- Shuts a rubber shaft seal and its grease into a pocket on a toy submarine's propeller shaft.
- Datum: the pocket's mouth, z = 0, with z outward along the shaft.
- Pocket: moulded ABS, 3.1 mm bore for the first 1.3 mm, then narrowing to the seal's 2.8 mm. The land round the mouth is 5 mm across, and the wall is thin.
- Shaft: 1 mm, turning at up to 16,000 rpm; it has its bearing elsewhere and must run free here.
- Propeller hub: 3.2 mm across, its face at z = 1.8. It goes on after the cap.
- Under water to 1 m, in pool water.
- 300,000 a year, three to a boat.

The pocket's wall is thin and its bore scatters, so a plain press fit could be loose in one boat and split the next. The spigot is therefore 2.9 mm, loose in its seat, and only four ribs, 0.2 mm wide and 3.16 mm across their crests, take up the difference. They crush before the wall is strained.

The propeller's hub helps. It stands 0.7 mm from the cap's face, less than the spigot's 1.3 mm, so a cap that creeps is still caught in its seat. No glue is needed near the seal.

Acetal suits the ribs, and should the shaft touch it in a knock, it slides. In normal running it doesn't touch: the bore is 1.2 mm. The flange, 4.8 mm across, stops on the land and tapers toward the hub.

It is injection moulded. The mould parts under the flange's cone, and one pin forms the whole bore.

The part in CadQuery (millimetres):

```python
"""Seal cap. Pressed in up to its flange, it keeps seal and grease in their pocket, and the propeller's hub shuts it in. Its bore touches the shaft only under a knock."""

import cadquery as cq

LEAD_IN = 0.3
SHAFT_D = 1
CAP_BORE = SHAFT_D + 0.2
CAP_SEAT_D, CAP_SPIGOT_D = 3.1, 2.9
CAP_RIB, CAP_PRESS = 0.2, 0.06  # four crush ribs take up the mouldings' scatter and spare the seat's thin wall
CAP_SPIGOT, CAP_H, CAP_R, CAP_TOP_R = 1.3, 1.1, 2.4, 1.8

r, bore = CAP_SPIGOT_D / 2, CAP_BORE / 2
cap = (
    cq.Workplane("XZ")
    .polyline([
        (bore + 0.1, -CAP_SPIGOT),
        (r - 0.1, -CAP_SPIGOT),
        (r, LEAD_IN - CAP_SPIGOT),
        (r, 0),
        (CAP_R, 0),
        (CAP_R - 0.05, 0.5),
        (CAP_TOP_R, CAP_H),
        (bore, CAP_H),
        (bore, LEAD_IN - CAP_SPIGOT),
    ])
    .close()
    .revolve(360, (0, 0, 0), (0, 1, 0))
)

cross = (
    cq.Workplane("XY")
    .rect(2 * CAP_R, CAP_RIB)
    .extrude(LEAD_IN - CAP_SPIGOT)
    .union(cq.Workplane("XY").rect(CAP_RIB, 2 * CAP_R).extrude(LEAD_IN - CAP_SPIGOT))
)
ribs = (
    cq.Workplane("XY")
    .circle((CAP_SEAT_D + CAP_PRESS) / 2)
    .circle(r - 0.1)
    .extrude(LEAD_IN - CAP_SPIGOT)
    .intersect(cross)
)

result = cap.union(ribs)
```
